Behind the hood of a field sprayer, light comes in between frame and soil. We need a panel that closes the middle of that gap, five a year. It hangs on the front face of a level steel cross member, 40 mm high. Take the member's underside at mid-length as the datum. M5 threads sit 20 mm above it, 271 mm to the left and right. The panel's lower edge should hang 100 mm below the datum. The next panels begin 320 mm either side of the middle and must not touch this one. A rubber curtain and a metal strip are screwed on over it. It meets leaves, clods, glyphosate and summer sun; allow for 40 degrees of warming.

Clods and spray rule out anything that dents or rusts, so the panel is cut from 3 mm polypropylene sheet. It must be a UV-stabilised grade, as plain polypropylene turns brittle in the sun. It is 632 x 135 mm, which leaves 4 mm to each neighbour, and its upper edge ends 5 mm under the top of the cross member. The corners have a 3 mm radius.

Polypropylene grows about 0.15 mm per metre and degree. Over the 542 mm between the screws, 40 degrees make 3.3 mm. Round holes would hold it there and the panel would buckle. The two fixings are therefore level slots, 9 x 5.5 mm, 15 mm under the upper edge. Each lets an M5 screw move 2 mm either way, 4 mm together. This works only while the panel can slide: the screws are tightened just until the strip lies snug on the rubber, and low-strength threadlocker keeps them there. Tightened hard, they would clamp the panel and it would buckle after all.

CAD program (build123d, mm):

```python
"""Middle skirt.

The origin is the middle of the face that lies on the cross member; y is up, and z points away from the member.
The brief's datum, the member's underside, is at y = 32.5. FRAME_TOP and RAIL_Z are heights over the panel's lower edge.
"""

from build123d import *

SIDES = (-1, 1)
CLEAR = {3: 3.4, 4: 4.5, 5: 5.5, 6: 6.6, 8: 9, 10: 11}  # clearance holes
FRAME_TOP = 140
RAIL_SIZE = (40, 40, 3)
RAIL_Z = FRAME_TOP - RAIL_SIZE[1] / 2
SKIRT_T, SKIRT_H, SKIRT_EDGE, SKIRT_SLOT = 3, 135, 45, 9  # slots, as polypropylene grows in the sun
SKIRT_SPANS = {"middle": (-316, 316), "inner": (320, 715), "outer": (900, 1365)}  # from the middle of the cross member; the inner ones are this panel's neighbours


def panel(w, h, t, r=0, drilled=(), d=0, slot=0):
    """A flat blank on z = 0 with holes, or slots along x, of one size."""
    with BuildPart() as part:
        with BuildSketch():
            RectangleRounded(w, h, r) if r else Rectangle(w, h)
            if drilled:
                with Locations(*drilled):
                    SlotOverall(slot, d, mode=Mode.SUBTRACT) if slot else Circle(d / 2, mode=Mode.SUBTRACT)
        extrude(amount=t)
    return part.part


SKIRT_Z = SKIRT_H / 2


def skirt(a, b):
    return panel(b - a, SKIRT_H, SKIRT_T, 3, [(s * ((b - a) / 2 - SKIRT_EDGE), RAIL_Z - SKIRT_Z) for s in SIDES], CLEAR[5], SKIRT_SLOT)


result = skirt(*SKIRT_SPANS['middle'])
```
